Design the inner half of a track wheel, 8,000 a year. The same half must work as driven sprocket and as free idler. Datum: the axis, and the flat z = 0 where it meets its outer half.

The track advances 20 links at 8.5 mm pitch in each turn. Its crossbars reach 2.6 mm below the pins and are 3.2 mm wide where this half drives them. Guide horns end at z 11.4, hinge lugs at z 11.1, and the track's edge is at z 15.1. A tooth may take 7 N.

As sprocket it seats on a 12.7 mm shaft end with an 8.9 mm hexagon beyond; as idler it holds a 13 x 4 mm bearing. Either seat starts at z 2. The outer half has 2.5 mm screw holes at 0, 120 and 240 degrees and 2.6 mm locating holes at 180 and 300, all on a 12.2 mm radius, 2 mm deep. A gate stub stands on its face at 60 degrees, same radius.

I mould it in grey ABS as an open dish that comes straight off the core: 2 mm web, 1.7 mm wall and six ribs.

The toothed rim lies at z 11.7 to 14.7, which leaves the horns 0.3 mm and the lugs 0.6. Its root radius, 24.2 mm, lets each crossbar sit between teeth. A tooth is 4.6 mm wide at the foot; 7 N at 3 mm height gives 2 MPa. The teeth thin by 2.2 mm toward their tips on the lugs' side, so that a stray lug slides down and can't land on one.

One hub serves both uses. Its 12.92 mm seat presses lightly on a bearing and clears the shaft end, and a 9 mm hexagon through the web takes the drive.

Three bosses with 1.85 mm pilots take 2.2 mm tapping screws. Two 2.4 mm pegs keep both halves' teeth in step. A pocket 0.6 mm deep clears the gate stub, so the halves close flat. Small moulded bolt heads decorate the rim, one at the foot of each tooth. As drawn they are 0.5 mm high and end at z 15.2, 0.1 mm past the track's edge; STUD_H must come down to 0.4 to bring them level with it.

The part in build123d (millimetres):

```python
"""Inner wheel."""

import math
from build123d import *

PITCH = 8.5
TEETH = 20
BAR_DEEP = 2.6
PITCH_R = PITCH / 2 / math.sin(math.pi / TEETH)
HALF_DEEP, RIM_T, WHEEL_WALL, WEB_T = 14.7, 3, 1.7, 2  # wall and web
ROOT_R = PITCH_R * math.cos(math.pi / TEETH) - BAR_DEEP - 0.04
TOOTH_R, TOOTH_W, TOOTH_TIP_R = 29.6, 4.6, 1.3
STUB_R, STUB_TIP_W = 26.2, 3.8  # the outer half's teeth pass under the pins
TOOTH_LEAD, STUB_LEAD = 2.2, 1  # the teeth thin toward their tips on the side that faces the lugs, so that a lug slides down them and can't land on one
STUD_D, STUD_H, STUD_R = 1.8, 0.5, 22.6  # a moulded bolt head at the foot of each tooth
DISH_R, DISH_FLOOR_R = 20, 16
RIBS, RIB_T, RIB_H = 6, 1.1, 9
HUB_D = 16.4
HEX_AF = 9
WHEEL_SCREWS, WHEEL_SCREW_R = 3, 12.2
BOSS_D = 4.6
BOSS_H = 6
PILOT_D = 1.85
CORE_DRAFT = 0.6
PEG_D = 2.4
PEG_H = 1.8
PEG_ANGLES = (60, 180)
GATE_ANGLE = -PEG_ANGLES[0]  # both halves are gated there on the screws' circle: the inner one on a peg's tip, the outer one on its web
GATE_POCKET_D, GATE_POCKET_DEEP = 4, 0.6  # in the inner half; it takes the stub of the outer half's gate, so that the halves seat flat
BEARING_W = 4
SEAT_D, SEAT_GRIP = 12.92, 2.9  # takes the coupling with play and a bearing with a light press; the webs between both bearings keep an idler on
LEAD_IN = 0.4
UP = (Align.CENTER, Align.CENTER, Align.MIN)
DOWN = (Align.CENTER, Align.CENTER, Align.MAX)
CUT = Mode.SUBTRACT


def slope(degrees):
    return math.tan(math.radians(degrees))


def polar(r, degrees):
    return r * math.cos(math.radians(degrees)), r * math.sin(math.radians(degrees))


def tooth_ring(stub):
    """The rim's outline, with a tooth on +y."""
    with BuildSketch() as tooth:
        foot = ROOT_R - 0.4
        if stub:
            Polygon((TOOTH_W / 2, foot), (STUB_TIP_W / 2, STUB_R), (-STUB_TIP_W / 2, STUB_R), (-TOOTH_W / 2, foot), align=None)
            fillet(tooth.vertices().group_by(Axis.Y)[-1], 0.6)
        else:
            Polygon((TOOTH_W / 2, foot), (TOOTH_TIP_R + 0.1, TOOTH_R), (-TOOTH_TIP_R - 0.1, TOOTH_R), (-TOOTH_W / 2, foot), align=None)
            fillet(tooth.vertices().group_by(Axis.Y)[-1], TOOTH_TIP_R)
    with BuildSketch() as ring:
        Circle(ROOT_R)
        with PolarLocations(0, TEETH):
            add(tooth.sketch)
        Circle(DISH_R + 1, mode=CUT)
    return ring.sketch


def wheel_half(stub):
    """What both halves share: they meet on z = 0, and the dish opens toward +z."""
    flare = (DISH_R - DISH_FLOOR_R) / (HALF_DEEP - WEB_T)
    wall = WHEEL_WALL * math.hypot(1, flare)
    rim, hub_top = HALF_DEEP - RIM_T, WEB_T + BEARING_W
    with BuildPart() as half:
        with BuildSketch(Plane.XZ) as section:
            Polygon((0, 0), (DISH_FLOOR_R + wall - WEB_T * flare, 0), (DISH_R + wall - RIM_T * flare, rim), (DISH_R + wall, rim), (DISH_R + wall, HALF_DEEP),
                    (DISH_R, HALF_DEEP), (DISH_FLOOR_R, WEB_T), (HUB_D / 2, WEB_T), (HUB_D / 2 - 0.1, hub_top), (0, hub_top), align=None)
            fillet([v for v in section.vertices() if v.X > DISH_FLOOR_R - 0.1 and v.Y < WEB_T + 0.1], 1)
            fillet([v for v in section.vertices() if abs(v.X - HUB_D / 2) < 0.01 or abs(v.Y - rim) < 0.01 and v.X < DISH_R + wall - 0.1], 0.6)
        revolve(axis=Axis.Z)
        extrude(Plane.XY.offset(rim) * tooth_ring(stub), amount=RIM_T)
        with BuildSketch(Plane.XZ):  # the teeth's lead-in
            start, (tip, lead) = ROOT_R + 0.1, (STUB_R, STUB_LEAD) if stub else (TOOTH_R, TOOTH_LEAD)
            Polygon((start, rim), (tip + 1, rim), (tip + 1, rim + lead * (tip + 1 - start) / (tip - start)), align=None)
        revolve(axis=Axis.Z, mode=CUT)
        for k in range(RIBS):
            with BuildPart(mode=Mode.PRIVATE) as rib:
                with BuildSketch(Plane.XZ):
                    edge = DISH_FLOOR_R + RIB_H * flare + 0.5
                    Polygon((HUB_D / 2 - 1, WEB_T), (DISH_FLOOR_R + 0.5, WEB_T), (edge, WEB_T + RIB_H), (HUB_D / 2 - 1, hub_top - 1), align=None)
                extrude(amount=RIB_T, both=True)
                with BuildSketch(Plane.YZ):
                    Polygon((-RIB_T / 2 - 0.1, WEB_T), (RIB_T / 2 + 0.1, WEB_T), (RIB_T / 2 - 0.05, WEB_T + RIB_H), (0.05 - RIB_T / 2, WEB_T + RIB_H), align=None)
                extrude(amount=DISH_R, mode=Mode.INTERSECT)
            add(rib.part.rotate(Axis.Z, 360 * (k + 0.5) / RIBS))
        with BuildSketch(Plane.XZ):  # seat of a 695 bearing, or of the coupling
            Polygon((0, WEB_T), (SEAT_D / 2, WEB_T), (SEAT_D / 2, WEB_T + SEAT_GRIP), (SEAT_D / 2 + LEAD_IN, hub_top), (0, hub_top), align=None)
        revolve(axis=Axis.Z, mode=CUT)
        with BuildSketch():
            RegularPolygon(HEX_AF / 2, 6, major_radius=False)
        extrude(amount=WEB_T, taper=-CORE_DRAFT, mode=CUT)
    return half.part


with BuildPart() as wheel:
    add(wheel_half(stub=False))
    with Locations((0, 0, WEB_T)):
        with PolarLocations(WHEEL_SCREW_R, WHEEL_SCREWS):
            Cone(BOSS_D / 2 + 0.1, BOSS_D / 2, BOSS_H, align=UP)
    with PolarLocations(WHEEL_SCREW_R, WHEEL_SCREWS):
        Cone(PILOT_D / 2, PILOT_D / 2 - (WEB_T + BOSS_H) * slope(CORE_DRAFT), WEB_T + BOSS_H, align=UP, mode=CUT)
    with Locations(*[polar(WHEEL_SCREW_R, -a) for a in PEG_ANGLES]):  # pegs put the teeth of both halves in step
        Cone(PEG_D / 2 - 0.2, PEG_D / 2, PEG_H, align=DOWN)
    with Locations(polar(WHEEL_SCREW_R, -GATE_ANGLE)):  # faces the outer half's gate
        Cone(GATE_POCKET_D / 2, GATE_POCKET_D / 2 - GATE_POCKET_DEEP, GATE_POCKET_DEEP, align=UP, mode=CUT)
    with Locations((0, 0, HALF_DEEP)):
        with PolarLocations(STUD_R, TEETH, 90):
            Cone(STUD_D / 2, STUD_D / 2 - STUD_H / 2, STUD_H, align=UP)

result = wheel.part
```
